Drivers read a car charger's screen through this clear pane, which is also part of the mains enclosure and so must resist flame. It fills a 97 × 59 mm opening with 1.5 mm corner radii in a 4 mm front panel and ends flush with the panel's face; on the same centre, 1 mm behind the panel, across foam tape with a 108 × 70 mm opening, the steel column has an opening of 96 × 56 mm, and the display's glass, with 95 × 54 mm of pixels, lies 4 mm behind the steel's front face. It has to take a blow of 6.8 J, outdoors in sun and rain at IP54, and 2,000 are made a year.

A blow must end in the steel and not in a glue line, so the pane goes in from behind and has a flange. The flange, 107 × 69 and 1 mm thick, fills the gap between panel and steel. It laps the steel by 5.5 mm at the sides and 6.5 above and below, and can't be pushed through either way.

Polycarbonate is tough where glass would break, and this grade is V0. I rout it from 5 mm sheet, bought UV-stabilised and hard-coated. A flat pane needs no mould, and the rebate removes the front coating only where the panel hides it. The raised pane is 4 mm high, flush with the panel, and 0.2 mm smaller all round for cement.

The full 5 mm is worth having: 4 mm would be half as stiff, by (4 / 5)³. Even so I estimate that about 5 J closes the 4 mm to the display's glass, so the 6.8 J blow is to be tested.

The part in CadQuery (millimetres):

```python
"""Display window. Its flange, under z = 0, is shut in between the fascia and the column's steel."""

import cadquery as cq

FASCIA_T = 4  # the front panel's thickness
TAPE_T = 1
INLAY_PLAY = 0.2  # round the pane in the panel's opening; the cement fills it
WINDOW = (97, 59)
WINDOW_R = 1.5  # the router leaves round corners
WINDOW_FLANGE = (107, 69)

flange = cq.Workplane("XY").rect(*WINDOW_FLANGE).extrude(-TAPE_T).edges("|Z").fillet(3)
pane = (
    cq.Workplane("XY")
    .rect(*(size - 2 * INLAY_PLAY for size in WINDOW))
    .extrude(FASCIA_T)
    .edges("|Z")
    .fillet(WINDOW_R)
)
window = flange.union(pane)

result = window
```
